One piece goes on each end of a wound stator core; the same piece must serve both ends. Datum: the core's end face and axis.

- Core: 25 mm bore; nine teeth, 4.2 mm wide, every 40° with one at 270°; slots from 13.3 to 20.5 mm along the teeth. Peg holes of 1.6 mm at radius 21.8 mm, at 30, 150 and 270°.
- Slots: 2.3 mm wide at the mouth, with paper liners 0.2 mm thick that stand 1.6 mm out of the core. Behind each mouth a wedge of 0.3 mm paper stands out 4 mm, and comes within 2.7 mm of the teeth's middles.
- Coils: 0.5 mm wire wound tightly round each tooth, up to 8.4 mm past the core. Turns must not slip inward or outward.
- Rear end: two 1 mm terminal pins per tooth at radius 21.7 mm, 8.5° either side of its middle. A connection board rests at 10.5 mm, with 1.7 mm locating holes at radius 21.5 mm, at 70 and 270°.
- Housing bore: 47 mm.
- 125 °C, soldering at the pins, then potting in epoxy.
- 40,000 a year.

Heat from soldering and winding, and thin walls under wire tension, point to PPS with 40% glass. Injection moulding forms all the small features at once.

A 2 mm plate covers the core's end, with three pegs into the core. Over each tooth a rounded saddle of 2.3 mm radius turns the wire without a sharp edge. Horns 7 mm high keep turns out of the bore, and a nine-sided wall 1.4 mm thick and 8.5 mm high backs them up outside.

Blocks on that wall take the pins, pressed in 3.5 mm deep. Between each pair a standoff carries the board at 10.5 mm. Three longer pegs, at 30, 70 and 270°, find the board before the pins do. The two at 70 and 270° alone would keep it from being turned round to other teeth, but upside down it would still fit over pegs and pins, and swap phases V and W. With the third the spacing is uneven, and the board goes on one way only. The board's designer is asked for a third 1.7 mm hole, at radius 21.5 mm and 30°; without it the board can't go down on its standoffs.

The rim is 46.4 mm across, only 0.3 mm clear of the housing. The gate therefore sits on a flat 22.8 mm from the axis, where its stub has 0.7 mm.

CAD program (CadQuery, mm):

```python
"""End insulator."""

import cadquery as cq
from math import cos, radians, sin, tan

DRAFT = 1
LEAD_IN = 0.5
SLOTS = 9
HALF_PITCH = 180 / SLOTS
TEETH = [270 + 2 * HALF_PITCH * k for k in range(-1, SLOTS - 1)]  # degrees; phases U V W U V W U V W
STATOR_BORE, TOOTH_W, SLOT_MOUTH, SLOT_CORNER = 25, 4.2, 2.3, 0.4
SHOE_BACK, YOKE_FACE = 13.3, 20.5  # along a tooth, from the axis
PEG_R = 21.8
PEG_D = 1.5
PEG_L = 2
PEGS = 3
LINER_T = 0.2
LINER_PLAY = 0.1
WEDGE_T = 0.3
COIL_FROM, COIL_TO = SHOE_BACK + LINER_T + WEDGE_T, YOKE_FACE - LINER_T - LINER_PLAY
SADDLE_R = TOOTH_W / 2 + LINER_T
INSULATOR_D, INSULATOR_BORE, PLATE_T, WALL_T, WALL_H = 46.4, 25.2, 2, 1.4, 8.5
GATE_FLAT = 22.8  # from the axis to a flat on the insulator's rim, which leaves the gate's vestige 0.7 of room in the housing
HORN_W, HORN_H = 5, 7
TERMINAL_R = 21.7
TERMINAL_ANGLE = 8.5
TERMINAL_D = 1
TERMINAL_SUNK = 3.5
TERMINAL_PRESS = 0.01
BLOCK_W = 2.5
BOARD_H = 10.5
STANDOFF = (3.2, 2.2)
PILOT_PEG_D = 1.5
PILOT_PEG_L = 3.4
PILOT_TEETH = TEETH[1], TEETH[4], TEETH[5]  # unevenly spaced: the board can be neither turned round nor turned over


def slope(angle):
    return tan(radians(angle))


def polar(r, angle):
    return r * cos(radians(angle)), r * sin(radians(angle))


def section(*points):
    """Half section of a round piece, from (diameter, z) corners."""
    return cq.Workplane("XZ").polyline([(d / 2, z) for d, z in points]).close()


def beside_tooth(along, across, side):
    """A point of the slot that lies on +x, measured along and across the tooth on that side of it."""
    c, s = polar(1, HALF_PITCH)
    return along * c + across * s, side * (along * s - across * c)


def slot_corners(inset=0, start=STATOR_BORE / 2 - 1):
    """Corners of the slot on +x, that far clear of the steel, from one side of its mouth round to the other."""
    c, s = polar(1, HALF_PITCH)
    shoe, flank, yoke, mouth = SHOE_BACK + inset, TOOTH_W / 2 + inset, YOKE_FACE - inset, SLOT_MOUTH / 2 - inset
    half = [(shoe, (shoe * s - mouth) / c), (shoe, flank), (yoke, flank)]
    return [(start, -mouth), *(beside_tooth(*p, -1) for p in half), (yoke / c, 0), *(beside_tooth(*p, 1) for p in half[::-1]), (start, mouth)]


def rounded(corners, bends, radius, height):
    """A polygonal prism with the corners of the given numbers rounded."""
    prism = cq.Workplane("XY").polyline(corners).close().extrude(height)
    upright = prism.edges("|Z")
    edges = [upright.edges(cq.selectors.NearestToPointSelector((*corners[k], height / 2))).val() for k in bends]
    return prism.newObject(edges).fillet(radius)


def nonagon(flat, z):
    """Outline at height z with a flat across each tooth, that far from the axis."""
    corner_r = flat / cos(radians(HALF_PITCH))
    corners = [polar(corner_r, FIRST_SLOT + 2 * HALF_PITCH * k) for k in range(SLOTS)]
    return cq.Workplane("XY", origin=(0, 0, z)).polyline(corners).close()


def turned(body, angle):
    return body.rotate((0, 0, 0), (0, 0, 1), angle)


SLOT_BENDS = range(2, 7)
FIRST_SLOT = TEETH[0] + HALF_PITCH
PEG_PLACES = [polar(PEG_R, tooth) for tooth in TEETH[1::SLOTS // PEGS]]
TERMINAL_ALONG, TERMINAL_ACROSS = polar(TERMINAL_R, TERMINAL_ANGLE)
TERMINALS = [polar(TERMINAL_R, tooth + side * TERMINAL_ANGLE) for tooth in TEETH for side in (-1, 1)]
PILOT_PLACES = [polar(TERMINAL_ALONG, tooth) for tooth in PILOT_TEETH]


def make_end_insulator():
    slot = rounded(slot_corners(-LINER_PLAY), SLOT_BENDS, SLOT_CORNER, PLATE_T)

    # Saddle that the turns run over, and the horn that keeps them out of the bore
    saddle = (
        cq.Workplane("YZ", origin=(COIL_FROM - 0.4, 0, PLATE_T))
        .moveTo(-SADDLE_R, 0)
        .threePointArc((0, SADDLE_R), (SADDLE_R, 0))
        .close()
        .extrude(COIL_TO - COIL_FROM + 0.8)
    )
    horn = (
        cq.Workplane("XY", origin=((COIL_FROM + INSULATOR_BORE / 2) / 2, 0, PLATE_T))
        .rect(COIL_FROM - INSULATOR_BORE / 2, HORN_W)
        .extrude(HORN_H - PLATE_T, taper=DRAFT)
    )
    # Block for the coil's two terminals, and between them a standoff for the board
    block = (
        cq.Workplane("XY", origin=(TERMINAL_ALONG, 0, PLATE_T))
        .slot2D(2 * TERMINAL_ACROSS + BLOCK_W, BLOCK_W, 90)
        .extrude(WALL_H - PLATE_T, taper=DRAFT)
    )
    standoff = (
        cq.Workplane("XY", origin=(TERMINAL_ALONG, 0, WALL_H))
        .slot2D(*STANDOFF, 90)
        .extrude(BOARD_H - WALL_H, taper=DRAFT)
    )
    tooth = saddle.union(horn).union(block).union(standoff)

    straight = PILOT_PEG_L - LEAD_IN
    pilot = section(
        (0, 0),
        (PILOT_PEG_D, 0),
        (PILOT_PEG_D - 2 * straight * slope(DRAFT), straight),
        (PILOT_PEG_D / 2, PILOT_PEG_L),
        (0, PILOT_PEG_L),
    ).revolve(360, (0, 0, 0), (0, 1, 0))

    insulator = cq.Workplane("XY").circle(INSULATOR_D / 2).circle(INSULATOR_BORE / 2).extrude(PLATE_T)
    insulator = insulator.cut(
        cq.Workplane("XY", origin=(0, -GATE_FLAT - INSULATOR_D / 2, 0)).rect(INSULATOR_D, INSULATOR_D).extrude(PLATE_T)
    )
    for angle in TEETH:
        insulator = insulator.cut(turned(slot, angle + HALF_PITCH))

    rise = WALL_H - PLATE_T
    wall = nonagon(COIL_TO + WALL_T, PLATE_T).extrude(rise, taper=DRAFT)
    wall = wall.cut(nonagon(COIL_TO + rise * slope(DRAFT), WALL_H).extrude(-rise, taper=DRAFT))
    insulator = insulator.union(wall)

    for angle in TEETH:
        insulator = insulator.union(turned(tooth, angle))

    pegs = cq.Workplane("XY").pushPoints(PEG_PLACES).circle(PEG_D / 2).extrude(-PEG_L, taper=DRAFT)
    insulator = insulator.union(pegs)

    # Pilots that find the board before the terminals do
    for at in PILOT_PLACES:
        insulator = insulator.union(pilot.translate((*at, BOARD_H)))

    return (
        insulator.copyWorkplane(cq.Workplane("XY", origin=(0, 0, WALL_H)))
        .pushPoints(TERMINALS)
        .hole(TERMINAL_D - TERMINAL_PRESS, TERMINAL_SUNK)
    )


result = make_end_insulator()
```
